Around a welded space-frame deck, the outermost bay needs level arms that carry the edge member. An arm starts at a steel chord 25 mm square, centred 1460 mm from the deck's middle, and ends at the inner face of the edge member, 1887.5 mm out. Both are 25 mm high with their tops level, and both cross the arm at right angles. Small diagonals from the lower layer reach its underside near the ends, and level ones, 20 mm square, meet its sides there. Fitters loading the deck step on it: allow 1 kN at mid-length. Twenty platforms a year take 400 arms; they are painted with the deck.

The arm is a short beam under a boot, fixed in height by the two members that it joins. I saw it from S235 tube, 50 × 25 × 2.5, and lay it flat.

Height can't grow, so strength has to come from width. At mid-length 1 kN bends it with 1,000 × 415/4 = 103,750 N mm. The flat tube's modulus is 2,808 mm³, which gives 37 MPa; a 25 mm square tube with the same wall would see 67 MPa. Both would hold, but the wide one also gives a boot more to stand on and the diagonals a broader landing.

Length is the clear distance from the chord's face to the edge member, 1887.5 − 1472.5 = 415 mm, with square ends. Each end gets a plain fillet weld down both sides, and a butt weld across the top and the bottom, which lie flush with the member and leave no corner for a fillet.

CAD program (FreeCAD, mm):

```python
"""Outrigger."""

import FreeCAD as App
import Part
from FreeCAD import Vector

OUTER_BAY = 440
CHORD, OUTRIGGER = (25, 25, 2.5), (50, 25, 2.5)


def sawn_tube(size, length):
    """Along z about its middle."""
    width, height, wall = size
    outside = Part.makeBox(width, height, length, Vector(-width / 2, -height / 2, -length / 2))
    inside = Part.makeBox(width - 2 * wall, height - 2 * wall, length + 2,
                          Vector(wall - width / 2, wall - height / 2, -length / 2 - 1))
    return outside.cut(inside)


result = sawn_tube(OUTRIGGER, OUTER_BAY - CHORD[0])
Part.show(result)
```
